- Closes the rear of a robot's wrist over the end of a motor.
- Datum: the wrist's rear face on the motor's axis; y along the wrist's bend axis, depth rearward.
- Seat: about 92 mm wide in y and 75 high, four M4 threads at y ±39, z ±23, with a gasket 0.85 mm thick when pressed.
- Opening in the seat: 64 mm square round the motor, with a way for its leads out to y 41, z ±9.5.
- Motor's encoder: 46 mm round, 20 mm deep.
- Motor's plug: y 23.5 to 39.5, z ±9, also 20 mm deep; its leads turn forward into the wrist.
- The wrist bends about an axis 26 mm ahead of the seat, in a slot 96 mm wide whose end wall is 70 mm behind the seat.
- Coolant splash, and knocks against workpieces.
- One per robot, 600 a year.

This is a small lid with one plain pocket, so I mill it from solid aluminium and need no casting tool.

Outside it is 90 × 74 mm, within the seat and clear of the slot's sides. It is 25 mm deep. When the wrist bends, its rear edge sweeps a radius of about 63 mm, well short of the slot's end at 96.

The pocket is 21 mm deep. With the gasket that leaves nearly 2 mm behind encoder and plug, under a 4 mm roof. It is 56 × 50 mm round the encoder, with a lobe reaching to y 41 for the plug. The wall there is 4 mm.

The corners stay solid for the screws. Their heads sink 15 mm, so short M4 screws hold 10 mm of metal and nothing stands out. A 2 mm chamfer breaks the rear edge.

CAD program (build123d, mm):

```python
"""Wrist cover. x and y are the brief's y and z; z runs rearward from the cover's face on the gasket, 0.85 mm behind the wrist's rear face."""

import math
from collections import namedtuple
from build123d import *

X, Y, Z = Vector(1, 0, 0), Vector(0, 1, 0), Vector(0, 0, 1)
CUT = Mode.SUBTRACT
PITCH = {3: 0.5, 4: 0.7, 5: 0.8, 6: 1, 8: 1.25, 10: 1.5, 12: 1.75, 14: 2, 25: 1.5}  # M25: a gland's thread
CLEARANCE = {3: 3.4, 4: 4.5, 5: 5.5, 6: 6.6, 8: 9, 10: 11, 12: 13.5, 14: 15.5, 16: 18}
Holes = namedtuple("Holes", "spots way d depth thread through sink fine", defaults=(0, False, None, 0))


def facing(way, at=(0, 0, 0)):
    """The plane through at that looks along way."""
    return Plane(at, x_dir=Y if abs(way.X) > 0.5 and abs(way.Y) < 0.5 else X, z_dir=way)


def corners(at, way, across, along):
    return [facing(way, at).from_local_coords((u * across / 2, v * along / 2)) for u, v in ((1, 1), (-1, 1), (-1, -1), (1, -1))]


def clear(spots, way, m, depth, sink=None):
    return Holes([Vector(p) for p in spots], way, CLEARANCE[m], depth, 0, True, sink)


def pitch_of(holes):
    return holes.fine or PITCH.get(holes.thread, 0)


def tap_drill(m, fine=0):
    return round(m - (fine or PITCH[m]) + 0.01, 1)


def drilled_depth(holes):
    return holes.depth + 3 * pitch_of(holes) if holes.thread and not holes.through else holes.depth


LEAD_WAY = (41, 19)
WRIST_CAP, WRIST_CAP_H, WRIST_CAP_EDGE, WRIST_CAP_ROOM, WRIST_CAP_HOLES, WRIST_CAP_GRIP, WRIST_CAP_LOBE = (90, 74), 25, 2, (56, 50, 21), (78, 46), 10, 14
WRIST_CAP_SCREW_HOLES = clear(corners(Z * WRIST_CAP_H, Z, *WRIST_CAP_HOLES), Z, 4, WRIST_CAP_H, (8, WRIST_CAP_H - WRIST_CAP_GRIP))


def outline(on, points):
    """A polygon on a plane; a third number rounds that corner."""
    with BuildSketch(on) as sketch:
        Polygon(*[p[:2] for p in points], align=None)
        for p in points:
            if len(p) > 2:
                fillet(sketch.vertices().sort_by_distance((p[0], p[1], 0))[0], p[2])
    return sketch.sketch


def oblong(on, wide, high, radius=0, bevel=0):
    with BuildSketch(on) as sketch:
        RectangleRounded(wide, high, radius) if radius else Rectangle(wide, high)
        if bevel:
            chamfer(sketch.vertices(), bevel)
    return sketch.sketch


def spin(profile, on=Plane.XY, mode=Mode.ADD):
    """Revolves a profile of (radius, height) about the plane's normal."""
    return revolve(outline(Plane(on.origin, x_dir=on.x_dir, z_dir=-on.y_dir), profile), Axis(on.origin, on.z_dir), mode=mode)


def drill(*groups):
    for holes in groups:
        r, deep = holes.d / 2, drilled_depth(holes)
        core = tap_drill(holes.thread, holes.fine) / 2 if holes.thread else r
        mouth = [(holes.sink[0] / 2, 0), (holes.sink[0] / 2, -holes.sink[1]), (r, -holes.sink[1])] if holes.sink else [(r, 0)]
        below = [(core, -holes.depth), (core, -deep)] if deep > holes.depth else []
        point = 0 if holes.through else core * math.tan(math.radians(31))
        tool = spin([(0, 0), *mouth, (r, -holes.depth), *below, (0, -deep - point)], mode=Mode.PRIVATE)
        with Locations(*[facing(holes.way, p) for p in holes.spots]):
            add(tool, mode=CUT)


def wrist_cap_room(on):
    wide, high, _ = WRIST_CAP_ROOM
    way = WRIST_CAP_LOBE
    return outline(on, [(-wide / 2, -high / 2, 7), (wide / 2, -high / 2, 7), (wide / 2, -way), (LEAD_WAY[0], -way, 7), (LEAD_WAY[0], way, 7), (wide / 2, way), (wide / 2, high / 2, 7), (-wide / 2, high / 2, 7)])


with BuildPart() as part:
    extrude(oblong(Plane.XY, *WRIST_CAP, 3), WRIST_CAP_H)
    chamfer(part.edges().group_by(Axis.Z)[-1], WRIST_CAP_EDGE)
    extrude(wrist_cap_room(Plane.XY), WRIST_CAP_ROOM[2], dir=Z, mode=CUT)
    drill(WRIST_CAP_SCREW_HOLES)

result = part.part
```
